The lower half of a robot's 80 mm ball head is needed, 60,000 a year, to carry a dome, a tilting camera and a speaker for indoor use. From the ball's centre, front -y, it stands on a flat deck at z -19 with screws from below at (±8, -4) and (±13, 20); it takes a camera yoke with three screws from below at (0, -3), (7.5, 8) and (-3.5, 8), whose heads lie in 4.6 mm holes in the deck, and meets the dome at z 0, whose screw bosses face down at (±23, -20, 12) and (±21.5, 23.5, 12) and whose round chin has a radius of 18 mm about z 5.4 in front. A camera 33 mm wide and of 37.3 mm radius swings through the floor ahead of y -12, cables rise through a 16 x 11 mm opening at y 19, a 28 mm speaker, 4 mm deep with a 12 mm magnet behind, faces back at y 30 and z 0 and sounds through the rear wall in a 21 x 9.4 mm area centred at z -7, round which its rubber boot presses, and a cat puts 50 N on the dome.

Because the deck supports the flat base, the cat's load passes down through the shell, and 2 mm of ABS is enough to start from; a load test must confirm it. The part is injection moulded with an open top.

The floor is cut away ahead of y -9.8 over 34.4 mm, so the camera can swing lower than the deck without a taller head. The front rim is cut to the dome's chin with a 0.3 mm seam. Elsewhere a lip 1.4 mm high centres the dome.

Four columns rise to z 12, with deep wells from below. Their screws enter the dome from underneath, so none shows on the head.

A rib behind the speaker carries its magnet in a 12.2 mm recess, which is open at the top, so the speaker must be glued in. Seven slots, 1.4 x 8 mm, let the sound out at the back and need a slide in the mould. A small fork holds the camera's wires.

CAD program (CadQuery, mm):

```python
"""Bowl."""

import math
import cadquery as cq

WALL = 1.5
DRAFT, FINE_DRAFT = 1.0, 0.6  # degrees; the fine one on bosses, ribs and bores
PILOT_D, CLEAR_D, BOSS_D, GRIP = 1.6, 2.3, 4.4, 5  # for 2 mm thread-forming screws
WELL_D = 4.6  # takes a screw's head
SEAM = 0.3  # between neighbouring covers
HEAD_Z = 52
SEAT_Z = 33
HEAD_SCREWS = [(side * x, y) for side in (1, -1) for x, y in ((8, -4), (13, 20))]
SWING_HALF, SWING_Y = 17.2, -9.8  # the opening that the camera swings through
CABLE_WAY = (0, 19, 16, 11)  # x, y, width, length
HEAD_R, HEAD_WALL = 40, 2
ROOM_R = HEAD_R - HEAD_WALL
CHIN_R, CHIN_Z = 18, 5.4
LIP_R, LIP_H = 38.9, 1.4
BOWL_BASE = SEAT_Z - HEAD_Z
BOWL_FLOOR = BOWL_BASE + HEAD_WALL
DOME_SCREWS = [(side * x, y) for side in (1, -1) for x, y in ((23, -20), (21.5, 23.5))]
COLUMN_D, COLUMN_TOP = 7.4, 12
BOWL_BOSS_H = 5
FORK_X, FORK_Y, FORK_Z = -20, 15, -3  # anchors the harness
SPEAKER_T = 4
SPEAKER_Y = 30
SPEAKER_Z = 0
MAGNET_D = 12
GRILLE_SLOTS, GRILLE_PITCH, GRILLE_W, GRILLE_H, GRILLE_Z = 7, 3, 1.4, 8, -7
YOKE_SCREWS = [(0, -3), (7.5, 8), (-3.5, 8)]
Z = cq.Vector(0, 0, 1)


def slope(degrees):
    return math.tan(math.radians(degrees))


def post(at, way, d, length, draft=FINE_DRAFT):
    """A round feature: d across at its tip, growing by its draft along way."""
    cone = cq.Solid.makeCone(d / 2, d / 2 + length * slope(draft), length, cq.Vector(*at), way)
    return cq.Workplane(obj=cone)


def pilot(x, y, z, depth):
    """A drafted hole for a thread-forming screw, PILOT_D across at the middle of the screw's grip."""
    mouth = PILOT_D + GRIP * slope(FINE_DRAFT)
    bore = post((x, y, z), Z, mouth, depth, -FINE_DRAFT)
    return bore.union(post((x, y, z + 0.3), -Z, mouth - 0.1, 0.3, 45))


def block(x0, x1, y0, y1, z0, z1):
    return cq.Workplane("XY", origin=(x0, y0, z0)).box(x1 - x0, y1 - y0, z1 - z0, centered=False)


def ball(radius):
    return cq.Workplane("XY").sphere(radius).rotate((0, 0, 0), (0, 0, 1), 45)


def lip_ring(inner, outer, height, half_gap):
    """The register between dome and bowl, which stops short of the chin."""
    ring = cq.Workplane("XY").circle(outer).circle(inner).extrude(height)
    return ring.cut(block(-half_gap, half_gap, -HEAD_R, 0, -1, 3))


def grille(y):
    """The speaker's slots in the back of the bowl."""
    return (
        cq.Workplane("XZ", origin=(0, y, GRILLE_Z))
        .rarray(GRILLE_PITCH, 1, GRILLE_SLOTS, 1)
        .slot2D(GRILLE_H, GRILLE_W, 90)
        .extrude(7)
    )


def make_inside():
    back = SPEAKER_Y - SPEAKER_T
    # the speaker's magnet lies in this rib, which takes the push of the boot
    half = DOME_SCREWS[1][0]
    inside = (
        cq.Workplane("XY", origin=(0, back - 0.6, BOWL_FLOOR - 1))
        .rect(2 * half, 1.4)
        .extrude(SPEAKER_Z - BOWL_FLOOR, taper=FINE_DRAFT)
    )
    magnet = cq.Workplane("XZ", origin=(0, back + 1, SPEAKER_Z)).circle((MAGNET_D + 0.2) / 2).extrude(3)
    inside = inside.cut(magnet)
    for x, y in DOME_SCREWS:
        inside = inside.union(post((x, y, COLUMN_TOP), -Z, COLUMN_D, COLUMN_TOP - BOWL_FLOOR + 1))
    for x, y in HEAD_SCREWS:
        inside = inside.union(post((x, y, BOWL_FLOOR + BOWL_BOSS_H), -Z, BOSS_D, BOWL_BOSS_H + 1))
    # the harness lies in this fork, under a dab of hot melt
    fork = (
        cq.Workplane("XY", origin=(FORK_X, FORK_Y, BOWL_FLOOR - 1))
        .rect(2, 5.2)
        .extrude(FORK_Z + 4 - BOWL_FLOOR, taper=FINE_DRAFT)
    )
    slot = (
        cq.Workplane(cq.Plane((FORK_X, FORK_Y, FORK_Z + 3.5), (1, 0, 0), (0, 0, -1)))
        .rect(4, 1.3)
        .extrude(6.2, taper=DRAFT)
    )
    return inside.union(fork.cut(slot)).intersect(ball(ROOM_R + 1))


def make_bowl():
    room = ball(ROOM_R).intersect(
        block(-50, 50, -50, 50, BOWL_FLOOR, 1).union(
            block(-SWING_HALF, SWING_HALF, -50, SWING_Y, BOWL_BASE - 1, 0)
        )
    )
    chin = cq.Workplane("XZ", origin=(0, 0, CHIN_Z)).circle(CHIN_R + SEAM).extrude(50)
    bowl = (
        ball(HEAD_R)
        .intersect(block(-50, 50, -50, 50, BOWL_BASE, 0))
        .cut(room)
        .cut(chin)
        .union(lip_ring(ROOM_R, LIP_R, LIP_H, CHIN_R + 0.9))
        .union(make_inside())
    )
    for x, y in DOME_SCREWS:
        bowl = bowl.cut(post((x, y, COLUMN_TOP - WALL), -Z, WELL_D, COLUMN_TOP - BOWL_BASE))
    bowl = bowl.cut(
        cq.Workplane("XY", origin=(0, 0, COLUMN_TOP - WALL))
        .pushPoints(DOME_SCREWS)
        .circle(CLEAR_D / 2)
        .extrude(WALL)
    )
    for x, y in HEAD_SCREWS:
        bowl = bowl.cut(pilot(x, y, BOWL_BASE, 8))
    bowl = bowl.cut(
        cq.Workplane("XY", origin=(0, 0, BOWL_BASE))
        .pushPoints(YOKE_SCREWS)
        .circle(CLEAR_D / 2)
        .extrude(3)
    )
    x, y, width, length = CABLE_WAY
    cable_way = (
        cq.Workplane("XY", origin=(x, y, BOWL_BASE))
        .rect(width, length)
        .extrude(BOWL_FLOOR - BOWL_BASE)
        .edges("|Z")
        .fillet(1.5)
    )
    return bowl.cut(cable_way).cut(grille(HEAD_R + 1))


result = make_bowl()
```
